The removable back of a home robot's torso carries what the user hears and the button that stops the robot. x is from the middle, y rearward, z from the floor, in mm.

- Skin, half width / seam y / back y: 87 / 23 / 111 at z 470; 126 / 82 / 183 at z 680; 103 / 123 / 179 at z 815. It laps over the waist below and meets a collar on top.
- Front half: rebate 3.5 deep, gap 0.8.
- Brackets with M4 threads at x ±33: y 122 at z 540, y 166 at z 735.
- Stop button: 16 hole, head 30 across and 27 high, at z 690. It must be easy to hit, yet not pass y 196, the base's rear.
- Two speakers, 52 square, holes 42 apart, at x ±46, z 636, flange at y 144.
- Fan, 40 square, holes 32 apart, at z 585, face at y 142.
- No opening to the inside may admit a child's finger.
- 1,000 a year.

Everything here faces rearward, so one ABS moulding with a 3 mm wall, drawn rearward, can hold it all.

The stop button needs the largest hollow in the skin. Its seat at y 169 puts the head's top at 169 + 27 = 196, level with the base. A dish 62 mm across leaves 16 mm for fingers all round the head.

Four wells, 9 mm across, take the screws down to the brackets. Their 2.5 mm floors bear on the brackets, so tightening doesn't bend the skin.

Speakers and fan sit on cored bosses for thread-forming screws. Two bosses of each speaker set the sizes. The lower outer one has a hole only 7.4 mm deep: a 2.9 x 9.5 screw, 8.7 mm in behind the 0.8 mm flange, would run into the skin's wall. So all eight speaker screws are 2.9 x 6.5, which go 5.7 mm in, about twice their diameter; with one length, none can end up in the wrong boss. The upper inner one is 34 mm long and cored 30 mm deep, which leaves about 1 mm of solid root behind the wall. Cored only 20 mm deep, it would keep 11 mm, 7 mm thick, which would leave a sink mark in the skin. A round duct joins each speaker to its grille, which keeps its sound from leaking into the torso. The grilles are upright slots 2.6 mm wide, too narrow for a finger.

The side edges carry a tongue for the front half's rebate. The lower edge is rounded to 1.5 mm where it lies over the waist. At the back, though, the inside of the wall lies at y 128 there and the waist at y 121. That gap of about 7 mm would let in a small child's finger, 5.6 mm thick. So the edge has a lip on its inside, 2 mm thick and 4 mm deep at the back, that leaves less than 4 mm to the waist. It ends at y 70, since further forward the gap is only a little over 4 mm without it. Its upper and lower faces rise rearward, so it leaves the mould with the rest.

The model, in CadQuery:

```python
"""Torso rear."""

import math
import cadquery as cq

TORSO = ((420, 62, -57, 14, 80, 2.1, 2.1), (470, 87, -80, 23, 111, 2.1, 2.2), (530, 106, -89, 37, 141, 2.2, 2.2), (600, 120, -78, 57, 167, 2.2, 2.15),
         (680, 126, -53, 82, 183, 2.2, 2.1), (760, 120, -14, 107, 186, 2.2, 2.1), (815, 103, 24, 123, 179, 2.2, 2.1), (850, 81, 55, 132, 170, 2.2, 2.1),
         (872, 58, 81, 136, 162, 2.1, 2.1), (885, 36, 102, 138, 154, 2, 2), (892, 15, 122, 138, 146, 2, 2))
TORSO_LEVELS = (*range(426, 820, 28), 838, 856, 873)
WALL = 3  # skirt, waist, torso and collar
LEAN = math.tan(math.radians(1.5))  # draft of a half shell, from its seam
PIN_DRAFT = 0.75
PILOT_DRAFT = 0.55
SEAM = 0.8  # gap that shows between two shells
LAP, LAP_PLAY = 3.5, 0.25  # the rear half's tongue in the front half's rebate
WAIST_TOP = 524
HEM = ((-110, 424), (-66, 435), (-40, 443), (-15, 451), (10, 461), (33, 473), (57, 487), (90, 501), (150, 510))  # the torso's lower edge: y, z
BIB = ((0, 807), (21, 811), (32, 816), (41, 823), (49, 832), (55, 842), (59, 854), (62, 869), (65, 900))  # the collar's edge: x, z
SHOULDER_TOP = 871
HEM_R = 1.5
LIP_Y, LIP_DEPTH, LIP_T = 70, 4, 2  # a lip inside the lower edge, from this y rearward, keeps fingers out of the gap to the waist
STRAP_REAR_X = 33
STRAPS = {"belly": (540, -52, 122), "chest": (735, 4, 166)}  # z, front y, rear y of each pair of shell brackets
BOSS_D, PILOT_D = 6.5, 2.35  # for thread-forming screws of 2.9
WELL_D = 9
WELL_WALL = 2
WELL_FLOOR = 2.5
STOP_Z, STOP_SEAT_Y, STOP_WELL_D = 690, 169, 62  # stop button, within the base's outline, in a dish that leaves room for fingers round its head
SPEAKER_X, SPEAKER_Z, SPEAKER_Y, SPEAKER_PITCH = 46, 636, 144, 42
FAN_Z, FAN_Y, FAN_PITCH = 585, 142, 32
VENT_W, VENT_PITCH = 2.6, 6


def row_at(rows, z):
    """The row at any height, on smooth curves through the given ones."""
    steps = [b[0] - a[0] for a, b in zip(rows, rows[1:])]
    k = min(max(sum(r[0] <= z for r in rows) - 1, 0), len(rows) - 2)
    t, h, row = (z - rows[k][0]) / steps[k], steps[k], []
    for column in list(zip(*rows))[1:]:
        rates = [(b - a) / s for a, b, s in zip(column, column[1:], steps)]
        inner = [(p * j + q * i) / (i + j) for p, q, i, j in zip(rates, rates[1:], steps, steps[1:])]
        slopes = [2 * rates[0] - inner[0], *inner, 2 * rates[-1] - inner[-1]]
        row.append((1 + 2 * t) * (1 - t) ** 2 * column[k] + t * (1 - t) ** 2 * h * slopes[k] + t * t * (3 - 2 * t) * column[k + 1] + t * t * (t - 1) * h * slopes[k + 1])
    return row


def half_row(z, inset=0):
    """Half width, seam, depth and fullness of the rear half, inset deep under the skin."""
    _, _, seam, _, _, full = row_at(TORSO, z)
    near = [(row_at(TORSO, z + inset * math.sin(a)), inset * math.cos(a)) for a in (map(math.radians, range(-75, 76, 5)) if inset else [0])]
    half = min(r[0] - off for r, off in near)
    depth = min(r[3] - seam - off for r, off in near)
    return half, seam, depth, full


def oval_x(half, depth, full, at):
    """Half width of an oval at a depth from its seam."""
    return (half - LEAN * at) * (1 - (at / depth) ** full) ** (1 / full)


def oval(half, seam, depth, full, z, start=0):
    """Half an oval from +x round to -x, beginning start beyond its seam."""
    fine = [(oval_x(half, depth, full, start), start)]
    for k in range(1, 241):
        c, s = math.cos(k * math.pi / 480), math.sin(k * math.pi / 480)
        r = (abs(c) ** full + s ** full) ** (-1 / full)
        if depth * r * s > start + 0.1:
            fine.append(((half - LEAN * depth * r * s) * r * c, depth * r * s))
    fine = [cq.Vector(x, seam + at, z) for x, at in fine]
    run = [0]
    for a, b in zip(fine, fine[1:]):
        run.append(run[-1] + (b - a).Length)
    right = []
    for k in range(12):
        s = run[-1] * k / 12
        i = sum(r <= s for r in run) - 1
        right.append(fine[i] + (fine[i + 1] - fine[i]) * ((s - run[i]) / (run[i + 1] - run[i])))
    way = (fine[1] - fine[0]).normalized() * (run[-1] / 12)
    points = [*right, fine[-1], *other_side(right)]
    return cq.Edge.makeSpline(points, tangents=[way, cq.Vector(way.x, -way.y, 0)], parameters=list(range(25)), scale=False)


def lines(*points):
    return [cq.Edge.makeLine(a, b) for a, b in zip(points, points[1:])]


def other_side(points):
    return [cq.Vector(-p.x, p.y, p.z) for p in points[::-1]]


def shell_section(z):
    """A level cut through the rear half shell, which ends in a tongue."""
    skin, inside = half_row(z), half_row(z, WALL)
    outer = oval(*skin, z, SEAM / 2)
    inner = oval(*inside, z, SEAM / 2)
    lip, root = outer.startPoint(), inner.startPoint()
    split = (skin[0] + inside[0] - LAP_PLAY) / 2
    tip = lip.y - SEAM - LAP + LAP_PLAY
    rim = [lip, cq.Vector(split, lip.y, z), cq.Vector(split - 0.12, tip, z), cq.Vector(root.x + 0.1, tip, z), root]
    return cq.Wire.assembleEdges([outer, *lines(*other_side(rim)[::-1]), inner, *lines(*rim[::-1])])


def half_shell():
    return cq.Solid.makeLoft([shell_section(z) for z in TORSO_LEVELS])


def half_body(inset):
    """All of the rear half that lies more than inset under the skin."""
    curves = [oval(*half_row(z, inset), z) for z in TORSO_LEVELS]
    return cq.Solid.makeLoft([cq.Wire.assembleEdges([c, cq.Edge.makeLine(c.endPoint(), c.startPoint())]) for c in curves])


def skin_y(x, z):
    """Where the skin lies, seen from behind."""
    half, seam, depth, full = half_row(z)
    at = depth
    for _ in range(6):
        at = depth * (1 - (abs(x) / (half - LEAN * at)) ** full) ** (1 / full)
    return seam + at


def both(points):
    """The points and their mirror images across the robot's middle."""
    return [(s * p[0], *p[1:]) for p in points for s in (-1, 1)]


def cone(at, way, d, length):
    """A drafted pin, d across at its tip, growing along way."""
    return cq.Solid.makeCone(d / 2, d / 2 + length * math.tan(math.radians(PIN_DRAFT)), length, cq.Vector(*at), cq.Vector(*way))


def rod(at, way, d, length):
    return cq.Solid.makeCylinder(d / 2, length, cq.Vector(*at), cq.Vector(*way))


def pilot(mouth, way, depth):
    """A cored hole for a thread-forming screw, narrowing from its mouth."""
    return cq.Solid.makeCone(PILOT_D / 2, PILOT_D / 2 - depth * math.tan(math.radians(PILOT_DRAFT)), depth, cq.Vector(*mouth), cq.Vector(*way))


def bib_cutter(grow):
    """A cutter with a rounded bottom through the mirrored points, open toward the last one, and wider by grow."""
    curve = cq.Edge.makeSpline([cq.Vector(x, z, 0) for x, z in [*((-x, z) for x, z in BIB[:0:-1]), *BIB]])
    points = [curve.positionAt(k / 20) + curve.tangentAt(k / 20).cross(cq.Vector(0, 0, grow)) for k in range(21)]
    return cq.Workplane("XZ", origin=(0, -50, 0)).spline([(p.x, p.y) for p in points]).close().extrude(-300)


def hem_cutter(lift=0):
    return (
        cq.Workplane("YZ", origin=(-200, 0, 0))
        .spline([(y, z + lift) for y, z in HEM])
        .lineTo(HEM[-1][0], 350)
        .lineTo(HEM[0][0], 350)
        .close()
        .extrude(400)
    )


def screw_bosses(spots, deepest=30):
    """Bosses at (x, z, y of the end) with their pilot holes, cored down to the wall but no further than deepest."""
    reach = [abs(skin_y(x, z) - y) for x, z, y in spots]
    return ([cone((x, y, z), (0, 1, 0), BOSS_D, length + 8) for (x, z, y), length in zip(spots, reach)],
            [pilot((x, y - 0.1, z), (0, 1, 0), min(length - WALL - 0.4, deepest)) for (x, z, y), length in zip(spots, reach)])


def wells(spots):
    """Wells at (x, z, y of the underside, bore, floor, hole): their tubes, their bores and the holes in their floors."""
    return ([cone((x, y, z), (0, 1, 0), bore + 2 * WELL_WALL, 70) for x, z, y, bore, floor, hole in spots],
            [cone((x, y + floor, z), (0, 1, 0), bore, 90) for x, z, y, bore, floor, hole in spots],
            [rod((x, y - 1, z), (0, 1, 0), hole, floor + 2) for x, z, y, bore, floor, hole in spots])


def grille(x, z, d, y):
    """Upright slots that fill a circle in the rear wall."""
    count = int(d / 2 / VENT_PITCH - 0.3)
    slots = cq.Workplane("XZ", origin=(x, y, z))
    for k in range(-count, count + 1):
        slots = slots.pushPoints([(k * VENT_PITCH, 0)]).slot2D(2 * math.sqrt((d / 2) ** 2 - (k * VENT_PITCH) ** 2), VENT_W, 90)
    return slots.extrude(-60)


def square(x, z, pitch):
    return [(x + i * pitch / 2, z + j * pitch / 2) for i in (-1, 1) for j in (-1, 1)]


def screw_wells(spots, bore=WELL_D, hole=4.5):
    return [(*spot, bore, WELL_FLOOR, hole) for spot in spots]


TORSO_SCREWS = both([(STRAP_REAR_X, z, rear) for z, _, rear in STRAPS.values()])
TORSO_WELLS = screw_wells(TORSO_SCREWS) + [(0, STOP_Z, STOP_SEAT_Y - WALL, STOP_WELL_D, WALL, 16.2)]
SPEAKER_BOSSES = both([(x, z, SPEAKER_Y) for x, z in square(SPEAKER_X, SPEAKER_Z, SPEAKER_PITCH)])  # for screws 2.9 x 6.5: the shortest holes are 7.4 deep
FAN_BOSSES = [(x, z, FAN_Y) for x, z in square(0, FAN_Z, FAN_PITCH)]


def hem_lip():
    """The lip inside the rear half's lower edge, deepest at the back; the hem's cut trims it from below."""
    return (
        cq.Workplane(obj=half_body(WALL / 2))
        .intersect(cq.Workplane(origin=(-150, LIP_Y, 470)).box(300, 100, 50, centered=False))
        .intersect(hem_cutter(LIP_T))
        .cut(cq.Workplane(obj=half_body(WALL)).translate((0, -LIP_DEPTH, 0)))
    )


def torso_half():
    torso = (
        cq.Workplane(obj=half_shell())
        .intersect(cq.Workplane().box(800, 800, SHOULDER_TOP, centered=(True, True, False)))
        .union(hem_lip())
        .cut(hem_cutter())
        .cut(bib_cutter(3 * SEAM / 4))
    )
    skin = torso.faces().sort(lambda f: f.Area())[-1]
    return skin.edges().filter(lambda e: e.BoundingBox().zmax < WAIST_TOP).fillet(HEM_R)


tubes, bores, holes = wells(TORSO_WELLS)
posts, pilots = screw_bosses(SPEAKER_BOSSES + FAN_BOSSES)
ducts = [cone((x, SPEAKER_Y + 1.2, SPEAKER_Z), (0, 1, 0), 49, 45).cut(cone((x, SPEAKER_Y + 47, SPEAKER_Z), (0, -1, 0), 44.4, 47)) for x in (-SPEAKER_X, SPEAKER_X)]
body = half_body(WALL / 2)

result = (
    torso_half()
    .union(cq.Workplane().newObject([post.intersect(body) for post in tubes + posts + ducts]))
    .cut(cq.Workplane().newObject(bores + pilots))
    .cut(cq.Workplane().newObject(holes))
    .cut(grille(-SPEAKER_X, SPEAKER_Z, 41, SPEAKER_Y))
    .cut(grille(SPEAKER_X, SPEAKER_Z, 41, SPEAKER_Y))
    .cut(grille(0, FAN_Z, 35, FAN_Y))
)
```
